Above the bridge of a pair of sunglasses, a second tie joins the tops of the two rims, so that a twist from one temple is shared by both ties. From the centre plane, the middle of each seat is 23.5 mm out, at equal heights. The rim tops are 2.2 mm deep from front to back and rise outwards at 6.3°, with a crown of about 90 mm radius. The part is brazed there and then plated, it shows from the front, and it should look no heavier than the 1 mm rims allow. 50,000 are needed each year.

A straight piece of 1.2 mm nickel silver wire, 54 mm long, spans both seats and reaches about 3.5 mm past their middles. It needs no forming, only cutting off and grinding, and it looks about as light as the rims.

A round wire laid on a sloping rim would touch at a point. So a flat scarf is ground under each end at the rims' own 6.3°. It is about 7.5 mm long and 0.45 mm deep at the middle of the seat, where the flat is nearly the full 1.2 mm wide. Over that length the crown of the rim opens a gap of less than 0.1 mm, which the filler bridges. The ends thin to about 0.4 mm, so the bar runs out onto the rim with only a small step.

The model, in FreeCAD:

```python
"""Brow bar."""

from math import acos, atan2, cos, degrees, radians, sin, tan

import FreeCAD as App
import Part
from FreeCAD import Vector

LENS_CENTRE = (37.5, 2, 24.6)
TILT, WRAP = 8, 6  # lean of the front and sweep of each lens
BASE_R = 130
CORNERS = [(23.9, 6.5, 6, 40), (14.9, 11.3, 10, 90), (-18.8, 11.5, 11, 55),
           (-9.8, -11.9, 12, 95), (11.2, -14.9, 10, 40), (16.3, -9.1, 12, 110)]
BROW_AT = 51  # brazed seat, along the rim from the outer corner
BROW_D, BROW_L, BROW_SINK = 1.2, 54, 0.45


def on_sphere(p):
    """A point of the flat lens shape, laid on the base curve so that circles stay circles."""
    scale = 1 / (1 + (p.Length / (2 * BASE_R)) ** 2)
    return Vector(p.x, p.y, p.Length ** 2 / (2 * BASE_R)) * scale


def rim_arcs():
    """The back of the rim: round corners and bowed sides, all tangent."""
    sides, arcs = [], []
    for (*a, r, bow), (*b, next_r, _) in zip(CORNERS, CORNERS[1:] + CORNERS[:1]):
        a, b = Vector(*a), Vector(*b)
        span, near, far = (b - a).Length, bow - r, bow - next_r
        turn = acos((near ** 2 + span ** 2 - far ** 2) / (2 * near * span))
        angle = atan2(b.y - a.y, b.x - a.x) + turn
        hub = a + Vector(cos(angle), sin(angle), 0) * near
        sides.append([hub + (p - hub).normalize() * bow for p in (a, (a + b) * 0.5, b)])
    for k, (x, y, r, _) in enumerate(CORNERS):
        hub, start, end = Vector(x, y, 0), sides[k - 1][2], sides[k][0]
        arcs += [(start, hub + ((start + end) * 0.5 - hub).normalize() * r, end), sides[k]]
    return [Part.Arc(*map(on_sphere, points)).toShape() for points in arcs]


LENS = App.Placement(
    Vector(*LENS_CENTRE),
    App.Rotation(Vector(1, 0, 0), -TILT)
    * App.Rotation(Vector(0, 0, 1), -WRAP)
    * App.Rotation(Vector(1, 0, 0), 90),
)

# Walk along the rim to the arc that carries the seat
along = BROW_AT
for arc in rim_arcs():
    if along <= arc.Length:
        break
    along -= arc.Length
seat_param = arc.getParameterByLength(along)

BROW_SEAT = LENS.multVec(arc.valueAt(seat_param))
BROW_HEADING = LENS.Rotation.multVec(arc.tangentAt(seat_param))
SCARF = degrees(atan2(-BROW_HEADING.z, -BROW_HEADING.x))
SCARF_END_Z = BROW_SINK - BROW_D / 2 + (BROW_L / 2 - BROW_SEAT.x) * tan(radians(SCARF))

# The scarfs run down from both ends and meet below the middle of the bar
slope = tan(radians(SCARF))
reach = BROW_L / 2 + 1
profile = [
    (-reach, SCARF_END_Z + slope),
    (0, SCARF_END_Z - BROW_L / 2 * slope),
    (reach, SCARF_END_Z + slope),
    (reach, BROW_D),
    (-reach, BROW_D),
]
outline = Part.makePolygon([Vector(x, -BROW_D, z) for x, z in profile + profile[:1]])
above_scarfs = Part.Face(outline).extrude(Vector(0, 2 * BROW_D, 0))

bar = Part.makeCylinder(
    BROW_D / 2, BROW_L, Vector(-BROW_L / 2, 0, 0), Vector(1, 0, 0)
).common(above_scarfs)

result = bar
Part.show(result)
```
